Inside a power supply, an aluminium heat sink at mains potential stands 3.5 mm from the earthed left wall of the steel cover and 1.8 mm below its top. We need insulation there.

Measure in mm from the case's front lower left corner (x right, y back, z up). The wall's inner face is at x 1 and the top's at z 39; the rear's is at y 219. Along the right, a flange of the other case half lies under the top from x 86. Along the left, another rises inside the wall to z 6, with screw ears up to z 16.5 at y 28.7 to 37.7 and y 209 to 218. The cover, with the insulation already in it, is set on 3.7 mm behind its place and then slid forward.

A fan occupies the front up to y 29. An earthing spring's hooks move under the top at x 31 to 62, y 34 to 46. A key enters through the left wall behind y 207.5, between z 24 and 28. Rubber hold-down pads will be stuck to the underside. It must be flame-retardant. Yearly need: 20,000.

With 1.8 mm above the sink, the insulation has to be thin. I choose 0.4 mm polycarbonate V0 film with adhesive, which leaves 1.3 mm over the sink and 3 mm beside it.

A single piece covers both faces, die-cut flat and folded with a 1 mm inside radius, so there is no seam at the corner next to the sink. It runs from x 85, 1 mm short of the right flange, across the top and down the left wall to z 7, 1 mm above the left one. In length it covers y 32.3 to 216, behind the fan.

Three cut-outs clear the neighbours. A notch 34 mm wide, back to y 48, leaves the earthing spring's hooks free. The front lower corner is cut to z 17.5 for the screw ear. The rear lower corner is cut to z 29 from y 204 on, which clears both the second ear and the key. With the cover in place, a cut from y 206.5 on would be enough. But the cover is set on 3.7 mm further back, where that edge would be at y 210.2 and get caught 1.2 mm deep between wall and ear. Cut from y 204, the film reaches only y 207.7 there, which leaves 1.3 mm to the ear.

The part in FreeCAD (millimetres):

```python
"""Top liner. Lies under the cover and turns down the left wall, clear of the finger strip, the screw ears and the key slot."""

import math

import FreeCAD as App
import Part
from FreeCAD import Vector

W, L, H = 93, 219, 40
T = 1                               # sheet
FLANGE = 7
SKIRT = 6
TOP_NOTCH, LOW_NOTCH = (31.3, 51), (37.7, 46)
EAR = 4.5                           # the left wall is screwed to an ear at each end
SIDE_SCREWS = [(y - EAR, 12) for y in (LOW_NOTCH[0], L - 1)]
SLIDE = 3.7                         # the cover is set on this far behind its place
KEY_Z = (24, 28)
STRIP_X = W / 2
STRIP_Y = 40
FILM, FILM_GLUE, FILM_R = 0.4, 0.1, 1       # insulating liners


def box(x0, x1, y0, y1, z0, z1):
    return Part.makeBox(x1 - x0, y1 - y0, z1 - z0, Vector(x0, y0, z0))


OUTER = T + FILM_GLUE               # film faces, in from the outside of the case
INNER = OUTER + FILM
BEND = INNER + FILM_R               # centre of the bend
HOOKS_X, HOOKS_Y = (STRIP_X - 17, STRIP_X + 17), STRIP_Y + 8      # room where the finger strips' hooks swing inward

START, END = TOP_NOTCH[0] + 1, L - 3
REAR_CUT = SIDE_SCREWS[1][0] - EAR - SLIDE - 1.3        # clears the rear ear while the cover goes on, and the key


def bend_arc(r):
    d = r * math.sqrt(0.5)
    return Part.Arc(
        Vector(BEND, START, H - BEND + r),
        Vector(BEND - d, START, H - BEND + d),
        Vector(BEND - r, START, H - BEND),
    ).toShape()


skirt = Part.makePolygon([
    Vector(OUTER, START, H - BEND),
    Vector(OUTER, START, SKIRT + 1),
    Vector(INNER, START, SKIRT + 1),
    Vector(INNER, START, H - BEND),
])
top = Part.makePolygon([
    Vector(BEND, START, H - INNER),
    Vector(W - FLANGE - 1, START, H - INNER),
    Vector(W - FLANGE - 1, START, H - OUTER),
    Vector(BEND, START, H - OUTER),
])
profile = Part.Wire([bend_arc(BEND - OUTER)] + skirt.Edges + [bend_arc(FILM_R)] + top.Edges)

result = Part.Face(profile).extrude(Vector(0, END - START, 0))
result = result.cut(box(*HOOKS_X, 0, HOOKS_Y, 0, H))
result = result.cut(box(0, 3, 0, LOW_NOTCH[0] + 1, 0, SIDE_SCREWS[0][1] + EAR + 1))
result = result.cut(box(0, 3, REAR_CUT, L, 0, KEY_Z[1] + 1))

Part.show(result)
```
